Lower shell of a 10 mm thick wing servo. Datum: x from the lead end, y from the middle plane, depth from the top joint.
- Middle housing above: 30 x 10, corners R1.5. Its tongues reach 0.8 deep, x 5 to 14.2, outer faces at y ±4.17.
- Four M1.6 screws from above: x 1.5 and 28.5, y ±3.5, tips 4.2 deep.
- Motor: Ø10 at x 22, to 10.4 deep; solder tags to 11.3, wires towards the board.
- Board, adhesive heat pad and wires: x 3.1 to 16.1, 8.2 across, 11.7 deep; 1.3 W for seconds.
- Grommet in the lead end: neck 2.6 x 5.5 before squeezing, for a 0.9 wall; anchor behind it 4.2 wide, 1.3 thick, 5.3 high, level with the joint.
- Wing frame: clamps a 2 mm lug on the middle plane; 2 mm screw along y at x 15, 16 deep, adjustable 2 each way in x, 20 N along y.
- Dry, dusty; 5,000 a year.

The shell must take in a motor as thick as itself and lead heat out of the board, so it is milled from 6061-T6. The motor's 10.06 bore breaks through both sides. A 2.8 wide window cuts away the feather edges there and leaves them 0.17 thick.

Below the motor a Ø7.6 well clears the tags, and a 3.4 channel leads the wires to the board's room. That room is 8.4 wide and 12 deep, which leaves side walls of 0.8 and a floor of 1. Its upper edge also locates the tongues, with 0.03 a side.

The screw holes are tapped 5 deep and drilled 6, with 1.5 - 0.8 = 0.7 of metal towards the outside. The grommet drops from above into a 2.4 notch, which squeezes its neck, and a 4.2 bay behind holds its anchor.

The lug is 10 wide and 2 thick. At its root it bends with 20 x 3 / (10 x 2² / 6) = 9 MPa. The 1 mm floor that carries it takes half the moment to each side and bends more, with about 20 x 3.5 / 2 / (10 x 1² / 6) = 21 MPa; 6061-T6 yields at 240.

CAD program (CadQuery, mm):

```python
"""Bottom case. z runs up from the tip of the lug, here called the tab; the top joint is at z = 19."""

import cadquery as cq

LENGTH, THICK, CORNER_R = 30, 10, 1.5
EDGE_BREAK, FINE_BREAK = 0.2, 0.1  # round the bottom; at the top joint and the tab
TAB_OUT, TAB_THICK, TAB_R, TAB_WIDE = 6, 2, 1.5, 10
SLOT_WIDE = 2.4
BOTTOM_SLOT = 4
BASE_Z = TAB_OUT
SEAM_Z = BASE_Z + 13
SCREW_IN = 1.5
SCREWS = [(x, y) for x in (SCREW_IN, LENGTH - SCREW_IN) for y in (SCREW_IN - THICK / 2, THICK / 2 - SCREW_IN)]
SCREW_D = 1.6
SCREW_PITCH = 0.35
CASE_TAPPED = 5
CASE_DRILLED = 6
WINDOW_WIDE = 2.8
WINDOW_Z0 = BASE_Z + 2.4
ROOM_X0, ROOM_X1, ROOM_R = 2.9, 16.3, 1.6  # room for board, pad and wires
ROOM_FLOOR_Z = BASE_Z + 1
BOTTOM_ROOM_HALF = 4.2
WELL_D, CHANNEL_WIDE = 7.6, 3.4  # under the motor, and the way for its wires
LEAD_IN = 0.15
# of the gears above, only modules and counts matter here: they set the motor's x
MOTOR_TEETH, WHEEL_1_TEETH = (0.15, 14), (0.15, 41)
PINION_TEETH, WHEEL_TEETH = (0.2, 10), (0.2, 40)
PINION_4_TEETH, OUTPUT_TEETH = (0.25, 20), (0.25, 31)


def centres(one, other):
    module, count = one
    return module * (count + other[1]) / 2


OUT_X = 6.5
A_X = OUT_X + centres(OUTPUT_TEETH, PINION_4_TEETH)
B_X = A_X + centres(WHEEL_TEETH, PINION_TEETH)
MOTOR_X = B_X + centres(WHEEL_1_TEETH, MOTOR_TEETH)
MOTOR_BORE = 10.06
LEAD_Z = BASE_Z + 10.35
END_WALL = 0.9
NOTCH_WIDE = 2.4
BAY_WIDE = 4.2
BAY_R = 1.05
NOTCH_Z = 2 * LEAD_Z - SEAM_Z


def block(x0, x1, half, z0, z1):
    return cq.Workplane("XY", origin=((x0 + x1) / 2, 0, z0)).box(
        x1 - x0, 2 * half, z1 - z0, centered=(True, True, False)
    )


def rounded_block(x0, x1, half, radius, z0, z1):
    return block(x0, x1, half, z0, z1).edges("|Z").fillet(radius)


def barrel(x, y, d, z0, z1):
    return cq.Workplane("XY", origin=(x, y, z0)).circle(d / 2).extrude(z1 - z0)


case = (
    rounded_block(0, LENGTH, THICK / 2, CORNER_R, BASE_Z, SEAM_Z)
    .faces("<Z").edges().chamfer(EDGE_BREAK)
    .faces(">Z").edges().chamfer(FINE_BREAK)
)

tab_plane = cq.Workplane("XZ", origin=(LENGTH / 2, 0, TAB_OUT / 2))
tab = (
    tab_plane.rect(TAB_WIDE, TAB_OUT)
    .extrude(TAB_THICK / 2, both=True)
    .edges("|Y and <Z").fillet(TAB_R)
    .cut(tab_plane.slot2D(BOTTOM_SLOT + SLOT_WIDE, SLOT_WIDE).extrude(TAB_THICK, both=True))
    .faces("|Y").edges("not >Z").chamfer(FINE_BREAK)
)

case = (
    case.union(tab)
    .cut(rounded_block(ROOM_X0, ROOM_X1, BOTTOM_ROOM_HALF, ROOM_R, ROOM_FLOOR_Z, SEAM_Z))
    .faces(">Z")
    .edges(
        cq.selectors.BoxSelector(
            (ROOM_X0 - 0.1, -BOTTOM_ROOM_HALF - 0.1, SEAM_Z - 0.1),
            (ROOM_X1 + 0.1, BOTTOM_ROOM_HALF + 0.1, SEAM_Z + 0.1),
        )
    )
    .chamfer(LEAD_IN)
    .cut(barrel(MOTOR_X, 0, MOTOR_BORE, WINDOW_Z0, SEAM_Z))
    .cut(barrel(MOTOR_X, 0, WELL_D, ROOM_FLOOR_Z, WINDOW_Z0))
    .cut(block(ROOM_X1 - 1, MOTOR_X, CHANNEL_WIDE / 2, ROOM_FLOOR_Z, SEAM_Z))
    .cut(block(MOTOR_X - WINDOW_WIDE / 2, MOTOR_X + WINDOW_WIDE / 2, THICK, WINDOW_Z0, SEAM_Z))
    # The grommet drops into a notch; its anchor stands in the bay behind the end wall.
    .cut(rounded_block(END_WALL, ROOM_X0 + ROOM_R, BAY_WIDE / 2, BAY_R, NOTCH_Z, SEAM_Z))
    .cut(block(-1, ROOM_X0, NOTCH_WIDE / 2, NOTCH_Z, SEAM_Z))
)

result = (
    case.copyWorkplane(cq.Workplane("XY", origin=(0, 0, SEAM_Z)))
    .pushPoints(SCREWS).hole(SCREW_D, CASE_TAPPED)
    .pushPoints(SCREWS).hole(SCREW_D - SCREW_PITCH, CASE_DRILLED)
)
```
